- The fixed core of a quadcopter's outrunner motor: it holds stator and bearings and passes lift to the arm. Heights are from the arm's top face, on the motor axis.
- Arm: 8 mm thick, four M4 × 14 screws from below on a 30 mm circle.
- Two ball bearings, 6 × 15 × 5 mm, at 6 to 11 and 28 to 33 mm. A 9 mm washer under the lower one is fitted from below.
- Stator: bore 19 mm with a flat 0.5 mm deep, which must point the leads one way. Its core spans 16 to 31 mm. The sleeved leads leave sideways, just over 7 mm up.
- The rotor turns round it from 12.5 mm up.
- Loads: 82 N upward from the lower bearing (62 N of lift and 20 N of preload between the bearings), 1.38 N m of reaction. The winding is air-cooled.
- 8,000 a year.

Lift pulls the lower bearing upward, so its seat ends in a shoulder above it: the bore steps from 15 to 13 mm. On that 44 mm² ring, 82 N is 1.9 MPa. The upper bearing drops onto a matching shoulder from above. Both seats are 14.985 mm for a light press.

These are concentric round features, so the part is turned from 6061-T6 and then milled. The tube is 18.95 mm outside, leaving a film for adhesive in the stator, and a 21 mm neck below makes the ledge it rests on. The wall round the upper bearing is 2 mm, or 1.5 mm at the milled flat that turns the leads the right way.

The foot is a 38 mm disc, 7 mm thick, which gives the screws 6 mm of thread. Reliefs 3.5 mm deep leave four feet round the screws. Air enters between them and rises through four curved vents to the winding. The 15.5 mm mouth admits the lower bearing and its washer.

The model, in OpenSCAD:

```openscad
// Motor base. Four feet under a ring, and the tube that carries the stator and both bearings.

$fn = 96;
eps = 0.01;

MOTOR_PCD = 30;
EDGE_BREAK = 0.3;
BASE_D = 38;
BASE_T = 7;
FOOT_W = 9;
FOOT_H = 3.5;
BASE_NECK_D = 21;
VENT_R = 14;
VENT_W = 4.5;
VENT_ANGLE = 26;
BEARING_D = 15;
BEARING_W = 5;
BEARING_PRESS = 0.015;  // N7 seats, which grip up to 100 C, and retaining compound for a hotter motor; the bearings have C3 clearance
BEARING_ZS = [6, 28];
BASE_BORE = 13;
BASE_MOUTH = 15.5;
BASE_H = BEARING_ZS[1] + BEARING_W;
STATOR_BORE = 19;
STATOR_Z = 16;
STATOR_FLAT = 0.5;  // on the tube and in the stator's bore: it points the leads down the arm
BOND_GAP = 0.05;

function polar(r, angle) = [r * cos(angle), r * sin(angle)];

MOTOR_HOLES = [for (k = [0:3]) polar(MOTOR_PCD / 2, 45 + 90 * k)];

// Points along an arc, without its last one.
function arc(centre, r, from, to, steps = 32) =
    [for (i = [0:steps - 1]) centre + polar(r, from + (to - from) * i / steps)];

// The room between two feet of the motor base.
module base_relief() {
    root = FOOT_W / 2 * sqrt(2);
    reach = BASE_D / 2 + 3.5;
    offset(r = 3) offset(delta = -3)
        polygon([
            [BASE_NECK_D / 2, root - BASE_NECK_D / 2],
            [reach, root - reach],
            [reach, reach - root],
            [BASE_NECK_D / 2, BASE_NECK_D / 2 - root]
        ]);
}

module base_vent() {
    a = VENT_ANGLE / 2;
    polygon(concat(
        arc([0, 0], VENT_R + VENT_W / 2, -a, a),
        arc(polar(VENT_R, a), VENT_W / 2, a, a + 180),
        arc([0, 0], VENT_R - VENT_W / 2, a, -a),
        arc(polar(VENT_R, -a), VENT_W / 2, 180 - a, 360 - a)
    ));
}

c = EDGE_BREAK;
seat = (BEARING_D - BEARING_PRESS) / 2;
post = (STATOR_BORE - BOND_GAP) / 2;
low = BEARING_ZS[0];
high = BEARING_ZS[1];

// Half the section of the base, as [radius, height].
shape = [
    [BASE_MOUTH / 2 + c, 0],
    [BASE_D / 2 - c, 0],
    [BASE_D / 2, c],
    [BASE_D / 2, BASE_T - c],
    [BASE_D / 2 - c, BASE_T],
    [BASE_NECK_D / 2, BASE_T],
    [BASE_NECK_D / 2, STATOR_Z],
    [post, STATOR_Z],
    [post, BASE_H - c],
    [post - c, BASE_H],
    [seat + c, BASE_H],
    [seat, BASE_H - c],
    [seat, high],
    [BASE_BORE / 2, high],
    [BASE_BORE / 2, low + BEARING_W],
    [seat, low + BEARING_W],
    [seat, low - 0.5],
    [BASE_MOUTH / 2, low - 1],
    [BASE_MOUTH / 2, c]
];

difference() {
    rotate_extrude() polygon(shape);

    for (k = [0:3]) rotate([0, 0, 90 * k]) {
        translate([0, 0, -eps]) linear_extrude(FOOT_H + eps) base_relief();
        translate([0, 0, -eps]) linear_extrude(BASE_T + 2 * eps) base_vent();
    }

    for (p = MOTOR_HOLES)
        translate([p[0], p[1], -eps]) cylinder(r = 2, h = BASE_T + 2 * eps);  // M4

    translate([-STATOR_FLAT - post, -STATOR_BORE / 2, STATOR_Z])
        cube([2 * STATOR_FLAT, STATOR_BORE, BASE_H]);
}
```
